- Covers the left half of a therapy robot's column, its steel frame and live wiring.
- Datum: column's middle plane, top of the deck it stands on, front face of the back panel.
- Deck top: 244 mm long, 228 mm wide.
- Back panel: straight to 560 mm up, then curved forward through 42° at 248 mm radius. A tilted cap closes the top; its locating lip is 147 mm wide.
- Below 478 mm the holder's chassis closes the back, flush with the panel. A rail bonded inside the shell's back edge, 70 to 420 mm up, is screwed to it.
- Frame inside: 96 mm wide, 130 mm near the top.
- Fan unit: 89 mm square collar, centred 70 mm forward, 125 mm up.
- The right half carries two strips behind the front seam, one above the other, with M3 threads 8 mm left of the middle at 50, 305, 386 and 573 mm.
- Load: a leaning hand, 150 N. Wiped daily.
- 200 a year.

This is a tall, curved skin that carries almost nothing, at 200 a year. Sheet formed over one raised tool suits that; an injection mould this size would not be repaid. ABS in the V0 grade resists fire, which matters round live wiring. The nominal wall is 3 mm.

A half column comes off its tool sideways, so front and back open by 3° toward the seam. The half width shrinks from 112 mm at the deck to 81 mm at the cap. That leads from the wide deck to the narrower cap. The frame widens upward instead, but the inside is still almost 157 mm wide at the top, which leaves room for the 130 mm mount.

The router then trims the edges, leaving 0.3 mm to the middle plane at the front seam. Behind the curved panel the edge ends square, 44 mm from the middle. A 90 mm square window clears the fan's collar by 0.5 mm all round. Four 3.6 mm holes take the M3 seam screws.

The cap's 147 mm lip alone would leave almost 5 mm on each side, and a leaning hand could push the top edge in that far. So a pad of V0 ABS, 4 mm thick, 40 mm long and 10 mm high, is bonded inside the trimmed edge at its widest point. It leaves 0.8 mm to the lip, and stays 9 mm clear of the mount. The seam screws join the two halves, so the right half's designer is asked for the same pad, against a hand on that side.

The part in build123d (millimetres):

```python
"""Left shell. x runs forward, y left from the middle plane and z up from the floor: the deck's top is at z = 275, the back panel's front face at x = -98."""

import math
from collections import namedtuple
from functools import cache
from itertools import accumulate
from build123d import *

TILT = 42  # the column's top leans forward
SHELL = 3
SHELL_GAP = 0.6
DECK = 275
BACK_X, PANEL, KNEE, BEND_R, AXIS_R = -100, 2, 835, 250, 174  # the column is straight up to KNEE, then bends forward by TILT
FRAME_X = BACK_X + PANEL
COLUMN_ROWS = [(DECK - 15, -126, 124, 114, 3), (DECK, -124, 113, 112, 3), (330, -121, 86, 107, 3), (420, -118, 56, 104, 3), (530, -115, 32, 101, 3), (630, -111, 21, 97, 3),
               (730, -104, 27, 92, 3.2), (KNEE, -103, 51, 86, 3.5), (KNEE + 64, -103, 55, 83, 3.8), (KNEE + 140, -103, 56, 81, 4)]
SHELL_TRIM = 44  # the shells end square, this far from the middle, behind the back panel
SHELL_DRAFT = 3  # toward the seam between the column's shells
STRIP_HALF = 16
STRIPS = {"Lower": (285, 620), "Upper": (621, 888)}
HOLDER_HALF = 122
FAN_T = 25
FAN_SPOT = (-28, 107, 400)
FAN_WINDOW = (90, 11)
FAN_WALL = 4
EDGE_INSIDE = 78.3  # from the middle plane to the wall's inner face, at the top edge's widest point
EDGE_PAD = (40, 10, 4)  # length, height and thickness; leaves 0.8 to the cap's lip
Drill = namedtuple("Drill", "at d depth tap thread sink ream", defaults=(0, 0, 0, False))  # at: z points out of the work


def polar(radius, angle):
    return radius * math.cos(math.radians(angle)), radius * math.sin(math.radians(angle))


def facing(point, normal, x_dir=None):
    return Location(Plane(point, x_dir=x_dir, z_dir=normal))


def drilled(places, d, depth, ream=False):
    return [Drill(at, d, depth, ream=ream) for at in places]


def slab(x0, x1, y0, y1, z0, z1):
    return Solid.make_box(x1 - x0, y1 - y0, z1 - z0, Plane((x0, y0, z0)))


def shaped(points, edge=0):
    """A closed outline. A third number rounds its corner, or chamfers it if negative; other square outside corners are broken by edge."""
    flat, bends = [Vector(p[0], p[1]) for p in points], []
    sense = math.copysign(1, sum(a.cross(b).Z for a, b in zip(flat, flat[1:] + flat[:1])))
    for k, (point, here) in enumerate(zip(points, flat)):
        back, on = flat[k - 1] - here, flat[(k + 1) % len(flat)] - here
        roomy, back, on = min(back.length, on.length) > 2.5 * edge, back.normalized(), on.normalized()
        size = point[2] if len(point) > 2 else -edge * (sense * on.cross(back).Z > 0.99 and here.X > 0 and roomy)
        half = math.radians(back.get_angle(on)) / 2
        leg = size / math.tan(half) if size > 0 else -size
        crown = [here + (back + on).normalized() * (size / math.sin(half) - size)] if size > 0 else []
        bends.append([here + back * leg, *crown, here + on * leg][::int(sense)])
    bends = bends[::int(sense)]
    runs = [run for bend, following in zip(bends, bends[1:] + bends[:1]) for run in (bend, [bend[-1], following[0]]) if (run[0] - run[-1]).length > 1e-6]
    return Face(Wire([(Edge.make_line if len(run) == 2 else Edge.make_three_point_arc)(*run) for run in runs]))


def turned(points, edge=0.3):
    """A body of revolution about z, from an outline of radius and z."""
    with BuildPart() as part:
        with BuildSketch(Plane.XZ):
            add(shaped(points, edge))
        revolve(axis=Axis.Z)
    return part.solid()


@cache
def hole_body(d, depth, tap, thread, sink):
    lead = 0.3  # starts clear of a curved face
    mouth = [(tap / 2, lead), (tap / 2, -thread)] if tap else [(sink / 2 + lead, lead), (d / 2, (d - sink) / 2)] if sink else [(d / 2, lead)]
    rest = [] if thread == depth else [(d / 2, -thread), (d / 2, -depth)] if tap else [(d / 2, -depth)]
    return turned([(0, lead), *mouth, *rest, (0, -depth - 0.3 * d)], 0)


def cut(*bodies):
    add(list(bodies), mode=Mode.SUBTRACT)


def drill(holes):
    cut(*[hole.at * hole_body(*hole[1:-1]) for hole in holes])


def eased(rows, count, lead=1):
    """Rows at even steps on smooth curves through the given ones; the first lead columns measure the steps."""
    steps = [math.dist(a[:lead], b[:lead]) for a, b in zip(rows, rows[1:])]
    rates = [[(v - u) / h for u, v in zip(a, b)] for a, b, h in zip(rows, rows[1:], steps)]
    slopes = [rates[0], *([2 * p * q / (p + q) if p * q > 0 else 0 for p, q in zip(a, b)] for a, b in zip(rates, rates[1:])), rates[-1]]
    starts, out = [0, *accumulate(steps)], []
    for i in range(count):
        s = i * starts[-1] / (count - 1)
        k = max(j for j in range(len(steps)) if starts[j] <= s)
        t, h = (s - starts[k]) / steps[k], steps[k]
        out.append([(1 + 2 * t) * (1 - t) ** 2 * a + t * (1 - t) ** 2 * h * p + t * t * (3 - 2 * t) * b + t * t * (t - 1) * h * q
                    for a, b, p, q in zip(rows[k], rows[k + 1], slopes[k], slopes[k + 1])])
    return out


def oval(u0, u1, v0, v1, fullness, count=32, first=0):
    """Points round a section: fullness 2 is an ellipse, 6 nearly square."""
    rim = [polar(1, first + 360 * k / count) for k in range(count)]
    sizes = [(abs(c) ** fullness + abs(s) ** fullness) ** (1 / fullness) for c, s in rim]
    return [((u0 + u1 + c / size * (u1 - u0)) / 2, (v0 + v1 + s / size * (v1 - v0)) / 2) for (c, s), size in zip(rim, sizes)]


def inset(rings, walls):
    """The rings moved inward, each by its wall, square to the skin; the first and last stay in their planes."""
    out = []
    for k, (points, wall) in enumerate(zip(rings, walls)):
        below, above, moved = rings[max(k - 1, 0)], rings[min(k + 1, len(rings) - 1)], []
        axis = (points[len(points) // 3] - points[0]).cross(points[2 * len(points) // 3] - points[0]).normalized()
        for i, point in enumerate(points):
            normal = (points[(i + 1) % len(points)] - points[i - 1]).cross(above[i] - below[i]).normalized()
            if k in (0, len(rings) - 1):
                normal = (normal - axis * normal.dot(axis)) / (1 - normal.dot(axis) ** 2)
            moved.append(point - normal * wall)
        out.append(moved)
    return out


def lofted(rings, wall=0):
    rings = inset(rings, [wall] * len(rings)) if wall else rings
    return Solid.make_loft([Wire([Edge.make_spline(points, periodic=True, parameters=list(range(len(points) + 1)))]) for points in rings])


def on_skin(skin, start, way):
    """Where a line from outside first meets a skin; z points out of it."""
    return facing(*min(skin.find_intersection_points(Axis(start, way)), key=lambda hit: (hit[0] - Vector(start)).length))


def on_bend(lean, radius):
    """A place on the column's bend: z runs along the column, x toward its front."""
    return Pos(BACK_X + BEND_R, 0, KNEE) * Rot(0, lean, 0) * Pos(-radius, 0, 0)


def column_plane(height):
    return Plane(Pos(0, 0, min(height - KNEE, 0)) * on_bend(math.degrees(max(height - KNEE, 0) / AXIS_R), BACK_X + BEND_R))


@cache
def column_skin(wall=0):
    """The right shell is cut from it; its draft runs on past the seam."""
    draft, rings = math.tan(math.radians(SHELL_DRAFT)), []
    for z, x0, x1, half, n in eased(COLUMN_ROWS, 25):
        plane = column_plane(z)
        rings.append([plane.from_local_coords((x + draft * y * (2 * x - x0 - x1) / (x1 - x0), y)) for x, y in oval(x0, x1, -half, half, n, 32, 90)])
    return lofted(rings, wall)


def column_outline():
    """The trim line of the column's shells, seen from the side."""
    r, back = BEND_R - PANEL - SHELL_GAP / 2, FRAME_X + SHELL_GAP / 2
    top, front = on_bend(TILT, r).position, on_bend(TILT, 0).position
    with BuildSketch() as outline:
        with BuildLine():
            RadiusArc((back, KNEE), (top.X, top.Z), r)
            Polyline((top.X, top.Z), (front.X, KNEE), (front.X, DECK), (back, DECK), (back, KNEE))
        make_face()
    return outline.sketch


@cache
def make_right_shell():
    outline = Plane.XZ.offset(SHELL_GAP / 2) * column_outline()
    with BuildPart() as shell:
        add(column_skin())
        extrude(outline, HOLDER_HALF, mode=Mode.INTERSECT)
        cut(column_skin(SHELL), slab(BACK_X, 0, -SHELL_TRIM, 0, DECK, 2 * KNEE))
    return shell.part


@cache
def strip_screws(name):
    """Through the left shell's front edge, near each end of a strip"""
    low, high = STRIPS[name]
    right = [Plane(on_skin(column_skin(), (200, -STRIP_HALF / 2, z), (-1, 0, 0))) for z in (low + 40, high - 40)]
    return [facing((at.origin.X, -at.origin.Y, at.origin.Z), (at.z_dir.X, -at.z_dir.Y, at.z_dir.Z)) for at in right]


def left_shell_holes():
    return drilled([at for name in STRIPS for at in strip_screws(name)], 3.6, SHELL + 1)


AT_FILTER = facing(FAN_SPOT, (0, 1, 0), (1, 0, 0))


def fan_window(grow=0):
    """A prism from the outer face of the fan's collar into the column"""
    side, corner = FAN_WINDOW
    with BuildPart() as prism:
        with BuildSketch(Plane(AT_FILTER)):
            RectangleRounded(side + 2 * grow, side + 2 * grow, corner + grow)
        extrude(amount=-FAN_WALL - FAN_T)
    return prism.part


def edge_pad():
    """Bonded inside the top edge, 0.5 below it, to bear on the cap's lip. It is drawn half into the wall, so that the two join"""
    length, height, thickness = EDGE_PAD
    return on_bend(TILT, AXIS_R) * slab(-length / 2, length / 2, EDGE_INSIDE - thickness, EDGE_INSIDE + SHELL / 2, -height - 0.5, -0.5)


blank, pad, holes, window = mirror(make_right_shell(), Plane.XZ), edge_pad(), left_shell_holes(), fan_window()
with BuildPart() as shell:
    add(blank)
    add(pad)
    cut(window)
    drill(holes)

result = shell.part
```
